This part carries the press slide of a seam sealing machine on the end of its arm.
- Origin: middle of the raised press roller; x right, y rear, z up the press axis. The head leans 20° rearwards from upright; all places and angles here are in its leaning axes.
- Arm: end face at x = 46, 70 × 121 mm. The arm stands upright, so its end is turned 20° against this part; above z = 175 it lies wholly in front of y = 0, and the slide's lug passes behind it. M6 threads at (y, z) = (-39, 102), (-39, 135), (-39, 170), (17, 98); 5 mm dowels at (-16, 96), (-16, 160).
- Guide rail: 15 wide, z = 80 to 175, seated at x = 36; M4 screws at z = 102 and 162.
- Slide: 48 wide, lowers 33. Its lug (y = 9 to 23, underside z = 209) reaches x = 48. The lug's stop screw, at x = 41, y = 16, lands at z = 175.
- Cap: underside z = 228; M6 screws at x = 16 and 36, y = ±39.
- An 11 mm air cylinder moves with the slide. Raised, its axis passes x = 32.5, y = 52, z = 96, climbing 36° rearwards.
- Two M4 cable clips behind: x = 19, z = 152 and 196.
- Press force: 628 N at x = 0.
- 300 yearly.

Rail, stop and arm joint must keep their places under 628 N, so I mill them in one block of 6061-T6, 40 × 104 × 140 mm, and paint it white. Channel, rail bed, window and notch all open to the left or right, so two set-ups reach them. The cap's threads follow in a jig.

The channel is 52 mm wide and leaves the slide 2 mm on each side. The rail's bed lies 2 mm deeper, and the step is the straight edge that the rail is pushed against.

Above z = 175 a window lets the slide's lug through. Its sill is 10 mm thick, with the stop screw over its middle. At the lower rear a 28 × 30 mm notch clears the air cylinder by more than 4 mm; a full corner would be struck.

The press force acts 46 mm from the arm and tilts the head with 628 × 46 = 29 N m. Four M6 screws hold it. Two dowels bring it back to the same place after removal.

The part in FreeCAD (millimetres):

```python
"""Head housing."""

import FreeCAD as App
import Part
from FreeCAD import Vector

X, Y, Z = Vector(1, 0, 0), Vector(0, 1, 0), Vector(0, 0, 1)

PITCHES = {3: 0.5, 4: 0.7, 5: 0.8, 6: 1, 8: 1.25, 12: 1.75}
TIGHT = 0.02  # play of the arm's dowels in their reamed holes here
ARM_X = 8
NIP_X = -38
HOUSING_X, HOUSING_W, HOUSING_Z, RAIL_BED = (6, ARM_X - NIP_X), 104, (88, 228), 36
HOUSING_SCREWS, BED_SCREW = [(-39, 102), (-39, 135), (-39, 170)], (17, 98)
HOUSING_DOWELS = [(-16, 96), (-16, 160)]
HOUSING_TIES = [(19, 196), (19, 152)]
CAP_SCREWS = [(x, y) for x in (16, 36) for y in (-39, 39)]
RAIL_SCREWS = (102, 162)
SLIDE_W = 48
GUIDE_W = 15
SILL_Z = 175
HOUSING_WINDOW_Y, HOUSING_NOTCH = (-17, 26), (24, 30)
HOUSING_SINK = 18
BED_SINK = 4


def span(size):
    return size if isinstance(size, tuple) else (-size / 2, size / 2)


def block(x, y, z, radius=0):
    """A box; each size is (from, to), or a width about zero. The radius rounds its edges along X."""
    (x0, x1), (y0, y1), (z0, z1) = span(x), span(y), span(z)
    box = Part.makeBox(x1 - x0, y1 - y0, z1 - z0, Vector(x0, y0, z0))
    if radius:
        box = box.makeFillet(radius, [e for e in box.Edges if e.BoundBox.XLength > 1])
    return box


def holes(d, places, way, depth):
    return [Part.makeCylinder(d / 2, depth, Vector(*at), way) for at in places]


def drilled(d, places, way, depth):
    """Blind holes that end in the drill's point."""
    drills = []
    for at in places:
        shank = Part.makeCylinder(d / 2, depth, Vector(*at), way)
        point = Part.makeCone(d / 2, 0, 0.3 * d, Vector(*at) + way * depth, way)
        drills.append(shank.fuse(point))
    return drills


def tapped(d, places, way, depth):
    """Blind threads, drilled three pitches deeper."""
    return holes(d, places, way, depth) + drilled(round(d - PITCHES[d], 1), places, way, depth + 3 * PITCHES[d])


(left, right), (low, top), (notch_y, notch_h), channel = HOUSING_X, HOUSING_Z, HOUSING_NOTCH, SLIDE_W + 4

cuts = [
    block((left, RAIL_BED - 2), channel, HOUSING_Z),
    block((left, RAIL_BED), (-GUIDE_W / 2, channel / 2), HOUSING_Z),  # the rail lies against this edge
    block(HOUSING_X, (notch_y, 80), (low - 20, low + notch_h), 6.5),
    block(HOUSING_X, HOUSING_WINDOW_Y, (SILL_Z, top + 10), 3.5),  # window; its sill stops the slide
]
cuts += holes(4, [(right, 0, z) for z in RAIL_SCREWS], -X, right - RAIL_BED)  # rail bed 15
cuts += holes(6.6, [(right, y, z) for y, z in (*HOUSING_SCREWS, BED_SCREW)], -X, right - left)
cuts += holes(11, [(left, y, z) for y, z in HOUSING_SCREWS], X, HOUSING_SINK)
cuts += holes(11, [(RAIL_BED, *BED_SCREW)], X, BED_SINK)
cuts += holes(5 + TIGHT, [(right, y, z) for y, z in HOUSING_DOWELS], -X, right - left)
cuts += tapped(6, [(x, y, top) for x, y in CAP_SCREWS], -Z, 14)
cuts += tapped(4, [(x, HOUSING_W / 2, z) for x, z in HOUSING_TIES], -Y, 8)

piece = block(HOUSING_X, HOUSING_W, HOUSING_Z)
for tool in cuts:
    piece = piece.cut(tool)

result = piece.removeSplitter()
Part.show(result)
```
